This housing carries a mower's cutter motor and slides 40 mm vertically with it; 30,000 a year. Origin: the motor's mounting face on its axis, in mm. The motor above is 45 across and 62 tall, held by four M3 screws on an 18 radius at 45°, with a 15.8 centring boss, 1 high, under its face and an 8 shaft pointing down through a 16 × 4 lip seal. A guard hangs from the underside at −7.5 by three 2.9 screws on a 27.5 radius at 90°, 210° and 330°. Above that underside a bellows clamps on a 63 cylinder, 9 high. The housing passes a 71 opening. Guide rods of 8 stand at (±30, 36) and are free only from 83.4 to 110.6 over the whole travel. A fixed-height screw at (0, 47) must drive it: core 18, single ridge 23 over the crest, 45 lead, with stops that suit a nut from 86 to 110. The motor's lead leaves near the top, at 212°. Below, it is wet; above, dry. A root may push the guard with 85 N at −27.

The cup is the wall between wet and dry, so its floor is closed except for the shaft, and each motor screw gets a counterbore for a small O-ring. The lip seal's seat is 16 H8, with a lead-in 0.5 mm deep at 30°: a bore of 15.9 mm with a sharp mouth would be 0.1 mm too tight for a 16 mm seal and might shave its rubber. It is reamed when the rods' bores are drilled, since moulding alone doesn't hold H8. The lead-in lies beside the motor's centring boss, so the seal has its full 4 mm of straight bore below; the boss has 0.2 mm of play there. PA6-GF30 keeps it stiff beside a warm motor.

The rods are free only high above the motor, so the 2.5 mm wall runs up to 110 mm and the bearings sit at its rim. Two bosses there are 26 mm long, nearly all the room there is. The push of 85 N acts 111 mm below them: 85 × 111 / 26 = 363 N, or 181 N at the upper end of each bore, and (363 + 85) / 2 = 224 N at the lower. A web ties each boss to the cup. The bores are 8.2 mm, and are drilled straight after moulding because draft would add play.

A half nut grows from the side, 24 mm long, with one groove and 0.3 mm of play. Being open, it lets the screw be laid in from the side. It is cored from within as far as the groove allows, which leaves about 2 mm of wall behind the groove but 4.5 mm beside it. A notch in the rim lets the lead out.

The model, in CadQuery:

```python
"""Motor cup. Here z = 0 lies 84 mm below the motor's mounting face, which is the brief's origin."""

import math
import cadquery as cq


def around(radius, angles):
    return [(radius * math.cos(math.radians(a)), radius * math.sin(math.radians(a))) for a in angles]


SMALL = (2.9, 9.5, 2.3, 3.4, 6)
PILOT = 2
BOSS = 4
CORNERS = (45, 135, 225, 315)
COVE, ROOT = 0.5, 0.25  # inside corners of mouldings, as a share of the wall: between walls, and at the root of a rib or boss
SCREW_SEAL_SEAT = (6.5, 1.2)
WALL = 2.5
PLATE = 3
LEAD_ANGLE = 212
CUTTER = (0, 80)
GUARD_SCREW_R = 27.5
GUARD_ANGLES = (90, 210, 330)
CUP_R = 33.5
CUP_Z = (76.5, 194)
MOTOR_Z = 84
MOTOR_SCREW_R = 18
CUFF_R = 31.5
CUFF_Z = 85.5
ROD_X = 30
ROD_Y = 36
ROD_D = 8
ROD_BORE = 8.2
EAR_LENGTH = 26
KNOB = (0, 127)
THREAD_R = 11.5
THREAD_DEPTH = 2.5
THREAD_LEAD = 45
RIDGE_WIDTH = (2.5, 7)
NUT_HALF, NUT_LENGTH, NUT_PLAY = 6.5, 24, 0.3


def block(x0, x1, y0, y1, z0, z1, draft=1.0):
    """A rectangle drawn from z0 to z1, narrowing by its draft on the way."""
    shrink = 2 * abs(z1 - z0) * math.tan(math.radians(draft))
    return (
        cq.Workplane("XY", origin=((x0 + x1) / 2, (y0 + y1) / 2, z0))
        .rect(x1 - x0, y1 - y0)
        .workplane(offset=z1 - z0)
        .rect(x1 - x0 - shrink, y1 - y0 - shrink)
        .loft(ruled=True)
    )


def pegs(spots, d, root, tip, draft=1.0):
    """Round bosses or core pins from root to tip, d across at the tip."""
    height = abs(tip - root)
    radius = d / 2 + height * math.tan(math.radians(draft))
    cone = cq.Solid.makeCone(radius, d / 2, height, cq.Vector(0, 0, root), cq.Vector(0, 0, math.copysign(1, tip - root)))
    return cq.Workplane("XY").pushPoints(spots).eachpoint(lambda loc: cone.moved(loc))


def holes(spots, d, z0, z1):
    return cq.Workplane("XY", origin=(0, 0, z0)).pushPoints(spots).circle(d / 2).extrude(z1 - z0)


AXIS = [(0, 0)]
RODS = [(-ROD_X, ROD_Y), (ROD_X, ROD_Y)]
MOTOR_SCREWS = around(MOTOR_SCREW_R, CORNERS)
GUARD_SCREWS = around(GUARD_SCREW_R, GUARD_ANGLES)
SCREW_AT = (0, KNOB[1] - CUTTER[1])
NUT_Z = CUP_Z[1] - NUT_LENGTH / 2


def thread_turn(k, play=0.0):
    """One turn of the height screw's ridge, of which turn 0 passes through the nut; with play, the groove that it runs in."""
    root, (narrow, wide), z = THREAD_R - THREAD_DEPTH - 0.8, RIDGE_WIDTH, NUT_Z + (k - 0.75) * THREAD_LEAD
    flank = (wide - narrow) / 2 / THREAD_DEPTH
    inner, outer = wide / 2 + 0.8 * flank + play, narrow / 2 + play * (1 - flank)
    helix = cq.Wire.makeHelix(THREAD_LEAD, THREAD_LEAD, THREAD_R, cq.Vector(0, 0, z))
    return (
        cq.Workplane("XZ")
        .polyline([(root, z - inner), (THREAD_R + play, z - outer), (THREAD_R + play, z + outer), (root, z + inner)])
        .close()
        .sweep(helix, isFrenet=True)
    )


def lead_notch():
    """The way out for the motor's lead."""
    top = CUP_Z[1] + 1
    return (
        cq.Workplane("XZ", origin=(0, 6 - CUP_R, 0))
        .polyline([(5, 157), (7, top), (-7, top), (-5, 157)])
        .close()
        .extrude(11)
        .edges("|Y")
        .edges("<Z")
        .fillet(4)
        .rotate((0, 0, 0), (0, 0, 1), LEAD_ANGLE - 270)
    )


(low, high), ear_z, nut_z = CUP_Z, CUP_Z[1] - EAR_LENGTH, CUP_Z[1] - NUT_LENGTH
floor_z = low + 3.5

# a half nut on the cup's side, with one groove
nut = (
    block(-NUT_HALF, NUT_HALF, CUP_R - 2, SCREW_AT[1] - 7, high, nut_z, 0.6)
    .cut(holes([SCREW_AT], 2 * (THREAD_R - THREAD_DEPTH + NUT_PLAY), ear_z, high))
    .cut(thread_turn(0, NUT_PLAY).translate((*SCREW_AT, 0)))
)

# the nut is cored from inside the cup
hollow = block(WALL - NUT_HALF, NUT_HALF - WALL, CUP_R - 6, SCREW_AT[1] - THREAD_R, high, nut_z + WALL, 0.6).cut(
    pegs([SCREW_AT], 2 * THREAD_R + 4.6, ear_z, high, 0.6)
)

# the cup and its cuff, with the corner below the shoulder rounded
cup = (
    pegs(AXIS, 2 * CUP_R, high, CUFF_Z, 0.55)
    .union(pegs(AXIS, 2 * CUFF_R, CUFF_Z, low, 0.6))
    .edges(cq.selectors.RadiusNthSelector(1))
    .fillet(ROOT * WALL)
)

# nut and rod ears
cup = cup.union(nut).union(pegs(RODS, ROD_D + 5, high, ear_z, 0.6))
for x, y in RODS:
    web = block(0, math.hypot(x, y), -2, 2, high, ear_z, 0.6)
    cup = cup.union(web.rotate((0, 0, 0), (0, 0, 1), math.degrees(math.atan2(y, x))))

# the inside, rounded at the shoulder and the floor
inside_corners = ((CUFF_Z + WALL, CUP_R - WALL), (floor_z, CUFF_R - WALL))
cup = (
    cup.cut(pegs(AXIS, 2 * CUP_R - 5, high, CUFF_Z + WALL, 0.55))
    .cut(pegs(AXIS, 2 * CUFF_R - 5, CUFF_Z + WALL, floor_z))
    .edges("%CIRCLE")
    .filter(lambda e: (round(e.Center().z, 3), round(e.radius(), 3)) in inside_corners)
    .fillet(COVE * WALL)
)

# bosses on the floor
cup = (
    cup.union(pegs(AXIS, 21, low + 3, MOTOR_Z))
    .union(pegs(MOTOR_SCREWS, 9.5, low + 3, MOTOR_Z))
    .edges(cq.selectors.BoxSelector((-24, -24, floor_z - 0.1), (24, 24, floor_z + 0.1), boundingbox=True))
    .fillet(ROOT * PLATE)
    .union(pegs(GUARD_SCREWS, SMALL[BOSS] + 1.6, low + 3, low + 10))
)

cup = (
    cup.cut(holes(AXIS, 16, MOTOR_Z, MOTOR_Z - 5))  # the lip seal's seat, reamed to 16 H8
    .cut(pegs(AXIS, 16, MOTOR_Z, MOTOR_Z - 0.5, 30))  # its lead-in
    .cut(holes(AXIS, 11, low, MOTOR_Z))
    .cut(holes(MOTOR_SCREWS, 3.4, low, MOTOR_Z))
    .cut(holes(MOTOR_SCREWS, SCREW_SEAL_SEAT[0], MOTOR_Z, MOTOR_Z - SCREW_SEAL_SEAT[1]))
    .cut(holes(GUARD_SCREWS, SMALL[PILOT], low, low + 8))
    .cut(holes(RODS, ROD_BORE, ear_z, high))
    .cut(hollow)
    .cut(lead_notch())
)

result = cup
```
